This link joins elbow and wrist of a deburring robot (50 a year, among chips and coolant) that carries 60 kg centred 275 mm ahead of the wrist centre, the datum here. Its rear face, 758 mm back, takes a gear unit with a 182 mm pilot and eight M8 on a 204 mm circle; at the wrist it takes a second unit 56 mm to one side (112 mm pilot, six M8 on 90) and a bearing carrier 44 mm to the other (34 mm pilot, four M5 on 46), while a fork with inner faces at 64 and 48 mm tilts round it, 125 degrees up and 120 down. From the fork's 48 mm face a 45 mm boss, 78 mm ahead of the wrist centre, reaches 72 mm inward. A 32 mm drive tube runs along the axis in a 47 mm bearing 47 mm back, and outside sit a hose arm (two M6, 26 apart, 640 back) and two hose clips (two M8, 52 apart, 230 and 393 back).

Two wide flanges, a slim middle and a passage for the drive tube make this a cored sand casting in A356, heat-treated to T6; 50 a year wouldn't repay a permanent mould. Aluminium keeps weight off the elbow.

The middle is a tube 91 mm outside and 76 mm inside. At its rear end, 450 mm back, the load bends it with 60 x 9.81 x 0.725 = 427 Nm. With a section modulus of 38,000 mm³ that is 11 MPa, so the 7.5 mm wall serves stiffness and casting more than strength.

Behind it a cone with four ribs widens to a 222 mm bell, which holds the 204 mm bolt circle. The nose is flat-sided and ends 4 mm short of the fork on either side. Pads for hose arm and clips are cast on. The faces for gear units and bearing carrier are machined from 3 mm of stock, and pilots and bearing seat are bored to size, so that the shafts line up.

The part in CadQuery (millimetres):

```python
"""Forearm. About the wrist centre; the tube runs back along +y."""

from math import cos, radians, sin, tan
import cadquery as cq

FOREARM = 1000
RANGES = {5: [-125, 120]}
LEAD = 0.5  # lead-in chamfer of seats and shaft ends
SNUG = 0.01
PITCHES = {5: 0.8, 6: 1, 8: 1.25}
RV50C = dict(case=182, flange_z=(22, 42), case_bolts=(204, 8, 8))
RV42N = dict(hub=112, hub_bolts=(90, 6, 8))
MODULE = 2
TEETH_CROSS = (47, 31)
HUB_4 = -200
HUB_5 = -56
NOSE_R = 40
NOSE_X = 44
NOSE_FRONT = -41
TUBE_D = 91
BELL_R = 111
CLIP_BOLTS = 52
CONE_RIB = ((420, 46), (610, 80))  # y and radius of a rib's crest at either end
TUBE_BEARING_Y = 47
TUBE_BEARING, TUBE_SEAL = dict(outside=47, width=9), dict(outside=42, width=6)  # 6906 locates the drive tube
SEAL_GAP = 4
BULKHEAD_DEPTH = 38
CARTRIDGE_BOLTS = (46, 4, 5)
FORK_GAP = 4
END_CAP_D = 52
CROSS_BOSS_D = 45
CROSS_OUT = MODULE * sum(TEETH_CROSS) / 2
FOREARM_END = FOREARM + HUB_4 - RV50C["flange_z"][1]
WAYS = {"+X": (1, 0, 0), "-X": (-1, 0, 0), "+Y": (0, 1, 0), "-Y": (0, -1, 0), "+Z": (0, 0, 1), "-Z": (0, 0, -1)}


def on(way, x=0, y=0, z=0):
    """A plane through a point that looks along an axis. Sketches on +X read (y, z), on -Y (x, z), on +Z (x, y)."""
    return cq.Plane((x, y, z), (0, 1, 0) if way[1] == "X" else (1, 0, 0), WAYS[way])


def at(plane, u=0, v=0, w=0):
    """The plane shifted along its own axes."""
    return cq.Plane(plane.toWorldCoords((u, v, w)), plane.xDir, plane.zDir)


def polar(r, angle):
    return r * cos(radians(angle)), r * sin(radians(angle))


def ring(plane, bolts):
    circle, count = bolts[:2]
    return [at(plane, *polar(circle / 2, 180 / count + k * 360 / count)) for k in range(count)]


def pair(plane, w=0, h=0):
    return [at(plane, s * w / 2, s * h / 2) for s in (-1, 1)]


TOP, SIDE, FRONT = on("+Z"), on("+X"), on("-Y")


def disc(d):
    return cq.Sketch().circle(d / 2)


def oblong(w, h, r=0, bevel=0):
    sketch = cq.Sketch().rect(w, h)
    if r:
        sketch = sketch.vertices().fillet(r).reset()
    if bevel:
        sketch = sketch.vertices().chamfer(bevel).reset()
    return sketch


def outline(*points):
    """A polygon; a third number rounds that corner."""
    wire = cq.Wire.makePolygon([cq.Vector(*p[:2]) for p in points], close=True)
    for p in points:
        if len(p) > 2:
            corner = cq.NearestToPointSelector((*p[:2], 0)).filter(wire.Vertices())
            wire = wire.fillet2D(p[2], corner)
    return cq.Sketch().face(wire)


def pad(plane, sketch, start, end):
    return cq.Workplane(at(plane, w=start)).placeSketch(sketch).extrude(end - start)


def spun(plane, *points):
    """A half section of (radius, height) points, revolved about the plane's normal."""
    section = cq.Plane(plane.origin, plane.xDir, -plane.yDir)
    return cq.Workplane(section).placeSketch(outline(*points)).revolve(360, (0, 0, 0), (0, 1, 0))


def lofted(plane, sections):
    sketches = [s.moved(cq.Location((0, 0, w))) for w, s in sections]
    return cq.Workplane(plane).placeSketch(*sketches).loft(ruled=True)


def sink(places, *points):
    return cq.Workplane().newObject([spun(place, *points).val() for place in places])


def finished_hole(places, d, core, depth, run_out):
    floor = [(core / 2, -depth), (core / 2, -depth - run_out), (0, -depth - run_out - core / 2 * tan(radians(31)))] if run_out else [(0, -depth)]
    return sink(places, (0, 0), (d / 2, 0), (d / 2, -depth), *floor)


def tapped(places, m, depth, through=False):
    return finished_hole(places, m, m - PITCHES[m], depth, 0 if through else 3 * PITCHES[m])


def seat(plane, d, depth):
    return spun(plane, (0, 0), (d / 2 + LEAD, 0), (d / 2, -LEAD), (d / 2, -depth), (0, -depth))


HOSE_PAD = on("-X", -84, 640)
CLIP_PADS = [on("+Z", 0, y, 56) for y in (393, 230)]
NOSE_BOSS, BELL_FLAT = (10, 6, NOSE_R + 4), (FOREARM_END - 31, 107)
ZERO_HOLES = [on("-X", -BELL_R, FOREARM_END - 12), on("-Z", HUB_5 + 3, 0, -78)]

rear, end, cheek, front = on("+Y"), FOREARM_END, HUB_5 - 4, TUBE_BEARING

body = spun(rear, (0, 200), (TUBE_D / 2, 200), (TUBE_D / 2, 450, 300), (66, 596, 20), (78, 612, 12), (80, 668), (94, 672, 4), (96, 714), (103, 717, 2), (104, end - 28), (BELL_R, end - 26, 2), (BELL_R, end), (0, end))
body = body.union(lofted(rear, [(0, oblong(2 * NOSE_X - 2, 2 * NOSE_R, 8)), (70, oblong(2 * NOSE_X - 2, 2 * NOSE_R, 10)), (135, oblong(90, 2 * NOSE_R, 28))]))
body = body.union(lofted(rear, [(135, oblong(90, 2 * NOSE_R, 28)), (200, disc(TUBE_D))]))
body = body.union(spun(SIDE, (0, cheek), (78, cheek), (78, -46, 4), (56, -44), (54, -32, 4), (NOSE_R + 0.5, -30), (NOSE_R + 0.5, NOSE_X), (0, NOSE_X)))
body = body.union(pad(FRONT, disc(END_CAP_D + 9), 0, -NOSE_FRONT))
body = body.union(spun(rear, (0, 150), (44, 150), (49, 153), (49, 165), (44, 168), (0, 168)))  # collar
body = body.union(pad(TOP, outline((-52, 40), (-52, 76), (-43, 128), (-36, 128), (-36, 40)), -30, 30))  # blend from the neck into the cheek

for angle in (-28, 10, 170, 208):  # gussets on the cheek
    gusset = pad(FRONT, outline((-50, 36), (-50, 72), (-44, 72), (-18, 36)), -5, 5)
    body = body.union(gusset.rotate((0, 0, 0), (1, 0, 0), angle))

body = body.union(cq.Workplane(at(TOP, *NOSE_BOSS[:2])).slot2D(34, 18).extrude(NOSE_BOSS[2], both=True))  # grease bosses

rib = lofted(SIDE, [(w, outline((CONE_RIB[0][0], 36), *[(y, r - e) for y, r in CONE_RIB], (CONE_RIB[1][0], 36))) for w, e in ((-16, 6), (-11, 0), (11, 0), (16, 6))])
hose_pad = pad(at(TOP, v=HOSE_PAD.origin.y), oblong(46, 50, 5), 60, -HOSE_PAD.origin.x)
bell_flat = pad(at(TOP, v=BELL_FLAT[0]), oblong(50, 22, 3), 90, BELL_FLAT[1])  # flat on the bell
for k in range(4):  # ribs on the cone, each ending in a pad
    for piece in (rib, hose_pad, bell_flat):
        body = body.union(piece.rotate((0, 0, 0), (0, 1, 0), 90 * k))

body = body.union(pad(FRONT, oblong(TUBE_D + 4, 30, bevel=5), -430, -160))  # rib along either side
for saddle in CLIP_PADS:
    body = body.union(lofted(saddle, [(-36, oblong(78, 76, 6)), (-12, oblong(72, 34, 6)), (0, oblong(70, 24, 6))]))

body = body.cut(spun(rear, (0, 30), (18.5, 30), (18.5, 71), (32, 75), (33, 135), (38, 200), (38, 450), (58, 600), (70, 619), (72, 676), (86, 682), (88, end - 35), (88, 790), (0, 790)))
body = body.cut(lofted(rear, [(76, oblong(70, 62, 12)), (133, oblong(74, 64, 22)), (180, oblong(52, 52, 24))]))  # cores out the neck's corners
body = body.union(pad(HOSE_PAD, oblong(20, 46, 8), -22, -10))  # boss behind the bracket's screws
body = body.cut(pad(SIDE, disc(68), -26, 34).union(pad(at(SIDE, 17), oblong(50, 67, bevel=8), -26, 34)))  # gear room
body = body.cut(pad(at(SIDE, *polar(-CROSS_OUT, RANGES[5][0])), disc(CROSS_BOSS_D + 2 * FORK_GAP), -28, NOSE_X + 6))  # clears the fork's boss when the fork is tilted fully up
body = body.cut(cq.Workplane("XY").box(34, 32, 44).translate((-17, 26, 0)))
body = body.cut(pad(SIDE, disc(68), -70, -26))
body = body.cut(pad(FRONT, disc(41), -44, 50))

body = (
    body.cut(seat(on("+Y", y=end), RV50C["case"], BULKHEAD_DEPTH))
    .cut(tapped(ring(on("+Y", y=end), RV50C["case_bolts"]), 8, 18))
    .cut(seat(on("-Y", y=NOSE_FRONT), END_CAP_D, TUBE_BEARING_Y - 2 - NOSE_FRONT))
    .cut(seat(on("-Y", y=TUBE_BEARING_Y - 2), front["outside"] - SNUG, front["width"] + 2))
    .cut(seat(on("-Y", y=TUBE_BEARING_Y + front["width"]), TUBE_SEAL["outside"], TUBE_SEAL["width"] + SEAL_GAP))
    .cut(seat(on("-X", cheek), RV42N["hub"], HUB_5 - cheek))
    .cut(tapped(ring(on("-X", HUB_5), RV42N["hub_bolts"]), 8, 15))
    .cut(seat(on("+X", NOSE_X), 34, 11))
    .cut(tapped(ring(on("+X", NOSE_X), CARTRIDGE_BOLTS), 5, 10, True))
    .cut(tapped(pair(HOSE_PAD, 0, 26), 6, 13))
    .cut(tapped([hole for saddle in CLIP_PADS for hole in pair(saddle, CLIP_BOLTS)], 8, 14))
)

# grease ways through the nose bosses and the bell
nose_x, nose_y, nose_z = NOSE_BOSS
bell_y, bell_z = BELL_FLAT
body = body.cut(tapped([on("+Z", nose_x, nose_y, nose_z), on("-Z", nose_x, nose_y, -nose_z)], 6, 12, True))
body = body.cut(sink([on("+Z", 0, bell_y, bell_z), on("-Z", 0, bell_y, -bell_z)], (0, 0), (3, 0), (3, -8), (2.5, -8), (2.5, -17), (0, -17)))

body = body.cut(finished_hole(ZERO_HOLES, 6, 5.8, 8, 0.5))

result = body
```
